At one end of a small worm shaft, a 608 bearing (8 x 22 x 7 mm) sits in an aluminium carrier, and this piece keeps it there. The bearing's face is 0.5 mm below the carrier's; a shim ring, 16 x 22 mm, fills that gap over the outer ring and sets the end play. The turning shaft ends 0.2 mm below the carrier's face. That face is 27.5 mm wide, with M3 threads 16.5 mm above and below the shaft's centre and the carrier's lower edge 21 mm below it. The worm pushes outward with up to 320 N. Each instrument has two such shafts, so we need 60 a year.

The cap must press on the shim and touch nothing that turns. A 17 mm hole does this: it leaves a 2.5 mm land on the shim and frees the shaft's end, only 0.2 mm away.

The outline is 28 x 42 mm with 5 mm corners, about the carrier's width and level with its lower edge. Two 3.4 mm holes match the threads.

Thickness follows from the thrust. Taken as a beam of 33 mm span with 320 N in the middle, the plate has only 11 mm of width beside the hole. At 5 mm thick it sees about 58 MPa, well inside 6061's strength, and it stays stiff enough not to add end play.

It is a flat part, so the laser cuts outline and bore from plate, and the screw holes are drilled in a jig. There is no fit on it: the shim does the adjusting.

CAD program (build123d, mm):

```python
"""Bearing cap."""

from build123d import *

CLEAR = {2: 2.4, 2.5: 2.9, 3: 3.4, 4: 4.5, 5: 5.5, 6: 6.6}
CARRIER_T = 28
PLATE_T = 5
CAP_SCREWS = [(0, -16.5), (0, 16.5)]
DOWN = (Align.CENTER, Align.CENTER, Align.MAX)


def on(side, level, points):
    """Places on the face that looks toward side ("+X" ... "-Z"); points give the two other coordinates in their order."""
    k, sign = "XYZ".index(side[1]), int(side[0] + "1")
    normal = [sign * (i == k) for i in range(3)]
    return [Plane((*p[:k], level, *p[k:]), x_dir=(k != 0, k == 0, 0), z_dir=normal).location for p in points]


def drill(places, d, depth):
    with Locations(*places):
        Cylinder(d / 2, depth, align=DOWN, mode=Mode.SUBTRACT)


with BuildPart() as cap:
    with BuildSketch():
        RectangleRounded(CARRIER_T, 42, 5)
        Circle(8.5, mode=Mode.SUBTRACT)
    extrude(amount=PLATE_T)
    drill(on("+Z", PLATE_T, CAP_SCREWS), CLEAR[3], PLATE_T)

result = cap.part
```
